A child presses this to make a robot's head squeak. All heights are from the head's underside.

It works in a stepped hole: 30 mm across from 20 to 42 mm, 19.5 mm across to 47.7 mm, then 21 mm across to the outside at 50.7 mm. It goes in from below, before a flat-topped plug closes the hole at 20 mm.

On the plug stands a bellows, 22 mm across. It is 18 mm high at rest and must be squeezed by 5 mm but no further. It pushes back with up to 7 N, and is the only return spring.

The finger may push off centre. A 90 N pull on the top must not bring the part out. It should be colourful and still reachable when fully pressed. 20,000 a year.

The button has to guide itself, stay captive and set its own stroke, and one turned beech piece does all three.

The 19 mm stem runs in the 19.5 mm hole. Below it a skirt 29.2 mm across and 17 mm long runs in the 30 mm bore. Two guides at different heights keep an off-centre push from tilting it far.

The skirt's top meets the step at 42 mm and keeps the button in. A 90 N pull shears the 4 mm of wood above the skirt's bore with 90 / (π × 19 × 4) = 0.4 MPa. The skirt's lower edge is 5 mm above the plug and lands there, so the bellows can't be crushed.

The skirt is bored to 24 mm, which keeps the 22 mm bellows upright. The painted crown is slightly domed. It stands 8.8 mm out at rest and 3.8 mm when pressed.

The model, in FreeCAD:

```python
"""Button. Drawn at its height in the ball head. Stem and skirt guide it; the skirt keeps it in, and lands on the plug."""

import math
import FreeCAD as App
import Part
from FreeCAD import Vector

LEAD = 0.5
EASE = 0.8  # radius of a sanded edge
BUTTON_D = 19
BUTTON_TOP = 59.5
BUTTON_CROWN = 1.5
CHAMBER_TOP = 42
STROKE = 5
SKIRT_D = 29.2
SKIRT_BORE = 24
PLUG_H = 20
BELLOWS_H = 18
SKIRT_Z, BELLOWS_TOP = PLUG_H + STROKE, PLUG_H + BELLOWS_H

crown_z = BUTTON_TOP - BUTTON_CROWN
crown_r = ((BUTTON_D / 2) ** 2 + BUTTON_CROWN ** 2) / (2 * BUTTON_CROWN)
half_angle = math.asin(BUTTON_D / 2 / crown_r) / 2

top = Vector(0, 0, BUTTON_TOP)
middle = Vector(crown_r * math.sin(half_angle), 0, BUTTON_TOP - crown_r * (1 - math.cos(half_angle)))
rim = Vector(BUTTON_D / 2, 0, crown_z)

outline = Part.makePolygon([
    top,
    Vector(0, 0, BELLOWS_TOP),
    Vector(SKIRT_BORE / 2, 0, BELLOWS_TOP),
    Vector(SKIRT_BORE / 2, 0, SKIRT_Z + LEAD),
    Vector(SKIRT_BORE / 2 + LEAD, 0, SKIRT_Z),
    Vector(SKIRT_D / 2, 0, SKIRT_Z),
    Vector(SKIRT_D / 2, 0, CHAMBER_TOP - LEAD),
    Vector(SKIRT_D / 2 - LEAD, 0, CHAMBER_TOP),
    Vector(BUTTON_D / 2, 0, CHAMBER_TOP),
    rim,
])
crown = Part.Arc(rim, middle, top).toShape()
profile = Part.Face(Part.Wire(outline.Edges + [crown]))
button = profile.revolve(Vector(0, 0, 0), Vector(0, 0, 1), 360)

rim_edges = [e for e in button.Edges if abs(e.CenterOfMass.z - crown_z) < 1e-3]
button = button.makeFillet(EASE, rim_edges)

result = button
Part.show(result)
```
